Cover for the navigation computer of a sand-yard rover. The computer gives off 35 W, and a 40 mm fan blows air up into its case from below.

From the middle of the case's floor, z up from its underside:
- The case is 192 mm long (x) and 270 wide (y), folded and powder-coated. Its side walls, at y = ±135, stand 94.5 mm high.
- At the two ends it has only an 18 mm lip, each with M3 nuts at y = ±102.6, z = 12.
- The computer's sockets face the +x end: a row 140 × 18 mm centred at y = 0, z = 30.6. Cables are unplugged before the cover comes off.
- The cover must come off with four screws.
- Two a year.

The case already has its long walls, so the cover only needs a top and two ends. One sheet of 1.5 mm 5052-H32, cut by laser and bent twice, gives that. The top rests on the side walls, and the ends hang down outside the lips to 4 mm above the case's underside.

It is 196 mm long outside, which leaves 0.5 mm of play at each end. Powder and bending scatter use that up; with none, the cover would jam or scratch.

The socket window is 142 × 20 mm, 1 mm larger than the row all round.

Warm air leaves at the far end, away from the plugs. Twenty-one slots of 3 × 18 mm sit just below the top, where the heat gathers. Their 1,130 mm² is more than a 35 mm fan mouth passes, about 960. Thirteen more lie lower down. All are in an upright wall, so falling sand does not drop in.

The model, in FreeCAD:

```python
"""Navigation cover."""

import FreeCAD as App
import Part
from FreeCAD import Vector

CLEAR = {3: 3.4, 4: 4.5, 5: 5.5, 6: 6.6}  # ISO 273 medium
CASE_T = 1.5
CASE_PLAY = 0.5
CASE_LIP = 18
NAVIGATION = dict(size=(192, 270, 96))
MODULE_LIFT = 20
SOCKET_W = 140
SOCKET_H = 18
BOARD_T = 1.6


def block(x, y, z):
    """A block between two x, two y and two z."""
    return Part.makeBox(x[1] - x[0], y[1] - y[0], z[1] - z[0], Vector(x[0], y[0], z[0]))


def round_top(shape, radius):
    """Round the two top edges that run along y."""
    top = shape.BoundBox.ZMax
    edges = [e for e in shape.Edges if abs(e.CenterOfMass.z - top) < 0.01 and abs(e.CenterOfMass.x) > 1]
    return shape.makeFillet(radius, edges)


def channel(width, height, t, length):
    """A folded U, its back on z = 0, with inner radii of one thickness."""
    outer = block((-width / 2, width / 2), (-length / 2, length / 2), (-height, 0))
    inner = block((t - width / 2, width / 2 - t), (-length / 2 - 1, length / 2 + 1), (-height - 1, -t))
    return round_top(outer, 2 * t).cut(round_top(inner, t))


def cover_screws(case):
    """Where the cover's screws enter the base's walls, and the way out of each."""
    length, width, height = case["size"]
    return [(Vector(s * length / 2, y, CASE_LIP - 6), Vector(s, 0, 0)) for s in (-1, 1) for y in (-0.38 * width, 0.38 * width)]


def case_cover(case):
    """Its top lies on z = 0."""
    length, width, height = case["size"]
    grow = 2 * (CASE_T + CASE_PLAY)
    cover = channel(length + grow, height - 4, CASE_T, width)
    holes = [Part.makeCylinder(CLEAR[3] / 2, grow, at - Vector(0, 0, height), way) for at, way in cover_screws(case)]
    return cover.cut(holes)


def end_window(x, y, z, size):
    return block((x - 2 * CASE_T, x + 2 * CASE_T), (y - size[0] / 2, y + size[0] / 2), (z - size[1] / 2, z + size[1] / 2))


SOCKET_Z = MODULE_LIFT + BOARD_T + SOCKET_H / 2


def module_cover(case):
    length, _, height = case["size"]
    windows = [end_window(length / 2, 0, SOCKET_Z - height, (SOCKET_W + 2, SOCKET_H + 2))]
    for k in range(-6, 7):  # air slots in the other end
        windows.append(end_window(-length / 2, 10 * k, SOCKET_Z + 2 - height, (3, SOCKET_H)))
    for k in range(-10, 11):  # and high up, where the warm air leaves
        windows.append(end_window(-length / 2, 10 * k, -22, (3, SOCKET_H)))
    return case_cover(case).cut(windows)


result = module_cover(NAVIGATION)
Part.show(result)
```
